All the keys of a remote control, please, as one part. It lies between a circuit board and a face plate.

Datum: the board's top z=0, in mm. The board runs from x −12 to 60 and y −12.7 to 12.7. The plate's underside is at z 1.5 and its top at z 3.0. Pegs 1.8 across stand up to z 1.3 at (3.5,10) and (47,−9.5).

Openings in the plate, their corners rounded to a radius of 2.7, or 7.2 on the largest:
- 7.9 × 13.4 at (53,0);
- 8.4 × 8.4 at (39.5,±6.5) and (−6,±6.5);
- 27.4 × 22.4 at (19,0), for a four-way key round a separate middle key.

The board has open contact pairs under the middle of each of the five small keys, and at (19,0), (29.5,0), (8.5,0) and (19,±9). A key closes its pair when pressed and comes back by itself. Wet fingers are likely. One per remote, 100,000 remotes a year.

Silicone can be key, spring and splash guard at once, so the whole pad is one pressed mat, 1.5 mm thick, filling the space between board and plate.

Round each key the mat is thinned from both sides to a web 0.31 mm thick and 1 mm wide, whose underside slopes up to the key from 0.3 to 1.1 mm above the board. The web is there to let the key sink and to lift it again. A flat one 0.5 mm thick would be too stiff: sinking 0.8 mm would stretch it by 28%, and in silicone of 2 MPa that takes 2 × 0.28 × 0.5 × 0.62 × 28 mm, or about 5 N, round an 8 mm key; 1 to 2 N is usual. The sloping web is squeezed and bent instead. Halfway down it is 16% shorter, which takes 2 × 0.16 × 0.31 × 0.37 × 28 mm, or 1.0 N, and bending it adds 0.3 N. It rises by just the key's stroke, so at the bottom it lies level and doesn't snap through, and its bending still lifts the key with about half a newton. The four-way ring tips on longer webs and takes about twice the force of an 8 mm key. Over every contact pair hangs a conductive carbon pill, 3.5 mm across, 0.8 mm above the board, which bridges the pair when pressed.

The keys stand 1.2 mm above the plate, with rounded edges, and clear its openings by 0.2 mm.

The large opening holds two keys, and pressing one must not pull down the other. I stand a thin ring on the board between them, level with the plate's top. The middle key, 8.4 mm across, and the four-way ring each hang from their own web on it.

Two 1.9 mm holes fit the pegs and keep the pills over their contacts.

The air under the keys needs a way out: without one, a full press would squeeze it to less than a third under an 8 mm key, which then resists, or sticks down once the air has leaked away. So grooves 2 mm wide and 0.3 mm deep in the mat's underside join the keys' rooms, under the thin ring too, and one leads out through the mat's end at x −12.

CAD program (build123d, mm):

```python
"""Keypad. The board's top lies at z = 12 here, the plate's underside at 13.5 and its top at 15."""

import math
from build123d import *

ADD = Mode.ADD
CUT = Mode.SUBTRACT
THIN = 1.5
DRAFT = 1.0


def polar(r, angle, centre=(0, 0)):
    return centre[0] + r * math.cos(math.radians(angle)), centre[1] + r * math.sin(math.radians(angle))


REMOTE_W = 31.0
REMOTE_H = 15.0
FACE_Z, REMOTE_BOARD_Z, KEY_RISE, KEY_STROKE, KEY_WEB = REMOTE_H - THIN, 11.0, 1.2, 0.8, 1.0
KEYS = [((53, 0), 7.5, 13), ((39.5, -6.5), 8, 8), ((39.5, 6.5), 8, 8), ((19, 0), 27, 22), ((-6, -6.5), 8, 8), ((-6, 6.5), 8, 8)]  # place, length, width
ROCKER_R, MIDDLE_KEY_R, BEZEL_W = 7.0, 4.2, 0.8  # the large key is a ring that rocks four ways, round a key of its own
WEB_FOOT, WEB_LEAN = 0.3, math.degrees(math.atan(KEY_WEB / KEY_STROKE))  # the webs start this far above the board, and rise by the keys' stroke
GROOVE_W = 2.0
REMOTE_BOARD_X = (-12.0, 60.0)


def rect(x0, x1, y0, y1, r=0.0):
    with BuildSketch() as s:
        with Locations(((x0 + x1) / 2, (y0 + y1) / 2)):
            RectangleRounded(abs(x1 - x0), abs(y1 - y0), r) if r else Rectangle(abs(x1 - x0), abs(y1 - y0))
    return s.sketch


def drafted(outline, z0, z1, draft=DRAFT):
    """Prisms that have the outline at z0 and narrow toward z1."""
    rise = Vector(0, 0, abs(z1 - z0))
    solids = [Solid.extrude(face, rise) for face in outline.faces()]
    if draft:
        solids = [s.draft([f for f in s.faces() if abs(f.normal_at().Z) < 0.5], Plane.XY, draft) for s in solids]
    return Part([(s if z1 > z0 else s.mirror(Plane.XY)).moved(Pos(0, 0, z0)) for s in solids])


def prism(outline, z0, z1, mode=ADD, draft=DRAFT):
    add(drafted(outline, z0, z1, draft), mode=mode)


def post(places, d, z0, z1, mode=ADD, draft=DRAFT):
    """Round bosses or cored holes, d across at z0 and narrower toward z1."""
    high = abs(z1 - z0)
    with Locations(*(Pos(x, y, (z0 + z1) / 2) * Rot(180 * (z1 < z0), 0, 0) for x, y in places)):
        if draft:
            Cone(d / 2, d / 2 - high * math.tan(math.radians(draft)), high, mode=mode)
        else:
            Cylinder(d / 2, high, mode=mode)


def hole(places, d, z0, z1, lead_in=0.0):
    """Straight holes or seats from z0 to z1, with a chamfer at z0."""
    post(places, d, z0, z1, CUT, 0)
    if lead_in:
        post(places, d + 2 * lead_in, z0, z0 + math.copysign(lead_in, z1 - z0), CUT, 45)


O = [(0, 0)]


def key_outlines(grow=0.0):
    with BuildSketch() as s:
        for place, long, wide in KEYS:
            with Locations(place):
                RectangleRounded(long + 2 * grow, wide + 2 * grow, (ROCKER_R if long > 20 else 2.5) + grow)
    return s.sketch


def remote_board_outline():
    return rect(*REMOTE_BOARD_X, -REMOTE_W / 2 + 2.8, REMOTE_W / 2 - 2.8, 1)


REMOTE_PEGS = [(3.5, 10), (47, -9.5)]  # locate board and keypad


def key_contacts():
    """The middle of each small key, and the five places under the large one."""
    (x, y), long, wide = KEYS[3]
    return [place for place, length, _ in KEYS if length < 20] + [(x, y), *(polar(wide / 2 - 2 if k % 2 else long / 2 - 3, 90 * k, (x, y)) for k in range(4))]


def make_ring(inner_d, outer_d, high):
    """A plain ring that stands on z = 0."""
    with BuildPart() as p:
        post(O, outer_d, 0, high, draft=0)
        hole(O, inner_d, 0, high)
    return p.part


board, middle, bezel = REMOTE_BOARD_Z + 1, [KEYS[3][0]], MIDDLE_KEY_R + KEY_WEB
foot, gutter = board + WEB_FOOT, FACE_Z - KEY_STROKE  # where the webs' undersides and their tops begin to rise
ring = make_ring(2 * bezel, 2 * (bezel + BEZEL_W), REMOTE_H - board)
with BuildPart() as tents:  # the room that the sloping webs enclose, up to the keys
    prism(key_outlines(KEY_WEB), 0, KEY_STROKE, draft=WEB_LEAN)
    post(middle, 2 * (bezel + BEZEL_W + KEY_WEB), KEY_STROKE, 0, CUT, WEB_LEAN)
    post(middle, 2 * bezel, 0, KEY_STROKE, draft=WEB_LEAN)
with BuildPart() as gutters:  # the room above the webs
    prism(key_outlines(KEY_WEB), gutter, FACE_Z, draft=0)
    add(tents.part.moved(Pos(0, 0, gutter)), mode=CUT)
with BuildPart() as p:
    prism(remote_board_outline(), board, FACE_Z, draft=0)
    prism(key_outlines(), FACE_Z, REMOTE_H + KEY_RISE, draft=0)
    hole(middle, 2 * (bezel + BEZEL_W + KEY_WEB), FACE_Z, REMOTE_H + KEY_RISE)
    post(middle, 2 * MIDDLE_KEY_R, FACE_Z, REMOTE_H + KEY_RISE, draft=0)
    fillet(p.faces().group_by(Axis.Z)[-1].edges(), 0.6)
    # thin sloping webs let each key sink until its pill meets the board
    add(gutters.part, mode=CUT)
    prism(key_outlines(KEY_WEB), board, foot, CUT, 0)
    add(tents.part.moved(Pos(0, 0, foot)), mode=CUT)
    # a bezel stands on the board between the middle key and the ring, so that each has a web of its own
    with Locations((*middle[0], board)):
        add(ring)
    post(key_contacts(), 3.5, foot + KEY_STROKE, board + KEY_STROKE, draft=0)  # carbon pills, drawn as part of the mat
    # grooves let the air pass from room to room, under the bezel, and out through the mat's end
    prism(rect(REMOTE_BOARD_X[0] - 1, KEYS[0][0][0], -GROOVE_W / 2, GROOVE_W / 2), board, foot, CUT, 0)
    for x in (KEYS[1][0][0], KEYS[4][0][0]):
        prism(rect(x - GROOVE_W / 2, x + GROOVE_W / 2, -3, 3), board, foot, CUT, 0)
    hole(REMOTE_PEGS, 1.9, board, FACE_Z)

result = p.part
```
